Inside an underwater lamp, between window and LED, a loose piece is wanted to do two jobs: screen stray light, and back up the window's seal. Distances count from the glass's rear face.

- The lamp's bore is 19.6 mm. The LED's disc lies 6.4 mm behind the glass.
- An O-ring, 20 mm inside and 2 mm thick, lies against the glass in a recess 1.55 mm deep that is open toward the bore. Up to 0.75 MPa of water pushes it inward, and it must not move into the bore.
- The glass must rest on the lamp's body and not on this piece.
- Light must leave freely to 50 degrees from the axis, seen from the LED's centre.
- Two wires rise through a 2.4 mm hole in the disc, 6 mm off centre.
- Dry, but warm from the LED. 1,000 a year.

A plain ring that fills the bore does both jobs. Its outside is 19.4 mm, so it drops into the 19.6 mm bore and stands just inside the O-ring, which then has nowhere to go.

It is 6.1 mm long in a space of 6.4 mm. The 0.3 mm left over keeps the glass off it, yet is too narrow for the 2 mm cord to slip through.

The inside is a cone. At the LED it is 15.4 mm across, which clears the wires' hole by 0.5 mm. It opens to 17.6 mm at the front, so light from the middle of the disc leaves up to 55 degrees.

The front wall is the thinnest, at 0.9 mm. If the full 0.75 MPa bore on it, the hoop stress would be 0.75 x 9.7 / 0.9 = 8 MPa, which is little for 6061. Aluminium also stands the LED's heat. The ring is turned, and anodised black so that its cone doesn't throw glare.

CAD program (OpenSCAD, mm):

```openscad
// Glare ring. It lies shut in between the glass and the LED's disc, and keeps the glass's seal from being pressed inward.
// z counts from the lamp's front toward the LED: the glass's rear face is at z = 4.

$fn = 96;

lamp_bore = 19.6;
glass_z = [1.5, 4];
led_z = [10.4, 12];

glare_inside = [[8.8, glass_z[1] + 0.3], [7.7, led_z[0]]];
glare_outside = [for (p = glare_inside) [lamp_bore / 2 - 0.1, p[1]]];

rotate_extrude()
    polygon([glare_outside[0], glare_outside[1], glare_inside[1], glare_inside[0]]);
```
